One foot has to serve two places on a spraying drone: eight nozzle stems under the motors and two antenna masts on the lid. That is 2,000 a year. In both, a 14.29 mm tube stands upright on a flat face that has two M3 threads, 12.3 mm to either side of the tube's axis. M3 button heads are 5.7 mm across. The face under the motors is 48 mm long and 26 mm wide, of which 22 mm is flat between rounded edges; the lid has more room. On the lid the threads are in a 3 mm aluminium plate, under 2.3 mm of plastic with clearance holes.

The worst load is on a mast: a 50 N knock from any side, 153 mm above the face. An antenna lead comes up through the face inside the mast, in a rubber bush that needs an 8 mm hole. Rain and spray chemicals reach it.

A round flange with a socket suits turning, so I make it from 6061 bar, with only the two screw holes drilled afterwards in a jig. It is anodised against the chemicals.

The tube is glued into a 14.4 mm bore, 10 mm deep, which leaves 0.06 mm all round for adhesive. The mouth is chamfered to let it in. A 2 mm floor stops the tube, and an 8 mm hole in it holds the lead's bush.

The knock makes 50 N x 153 mm = 7.7 N m. The socket is 18 mm outside, with a section modulus of 338 mm³, so it sees 23 MPa. The flange is 33 mm across and 4 mm thick, so it overhangs the flat of the face under the motors by 5.5 mm a side. On the lid it tips about its rim, and the far screw then pulls about 265 N.

The socket can hardly be thicker: at 18 mm it clears the screw heads by 0.45 mm. The whole foot is 12 mm high.

The model, in FreeCAD:

```python
"""Stem foot."""

import FreeCAD as App
import Part
from FreeCAD import Vector

CLEAR = {3: 3.4, 4: 4.5}  # clearance holes
FOOT_D, FOOT_T, FOOT_SOCKET_D, FOOT_H, FOOT_FLOOR, FOOT_HOLE_X, FOOT_BORE = 33, 4, 18, 12, 2, 12.3, 8


def half_section(corners):
    """(radius, z) corners as a face to revolve about Z."""
    points = [Vector(r, 0, z) for r, z in corners]
    return Part.Face(Part.makePolygon(points + points[:1]))


def foot_profile():
    outside = [(FOOT_D / 2, 0), (FOOT_D / 2, FOOT_T - 0.5), (FOOT_D / 2 - 0.5, FOOT_T), (FOOT_SOCKET_D / 2, FOOT_T), (FOOT_SOCKET_D / 2, FOOT_H - 0.5), (FOOT_SOCKET_D / 2 - 0.5, FOOT_H)]
    return outside, [(7.6, FOOT_H), (7.2, FOOT_H - 0.4), (7.2, FOOT_FLOOR), (FOOT_BORE / 2, FOOT_FLOOR), (FOOT_BORE / 2, 0)]


foot = half_section(sum(foot_profile(), [])).revolve(Vector(0, 0, 0), Vector(0, 0, 1), 360)
for x in (FOOT_HOLE_X, -FOOT_HOLE_X):
    foot = foot.cut(Part.makeCylinder(CLEAR[3] / 2, FOOT_T + 2, Vector(x, 0, -1)))

result = foot
Part.show(result)
```
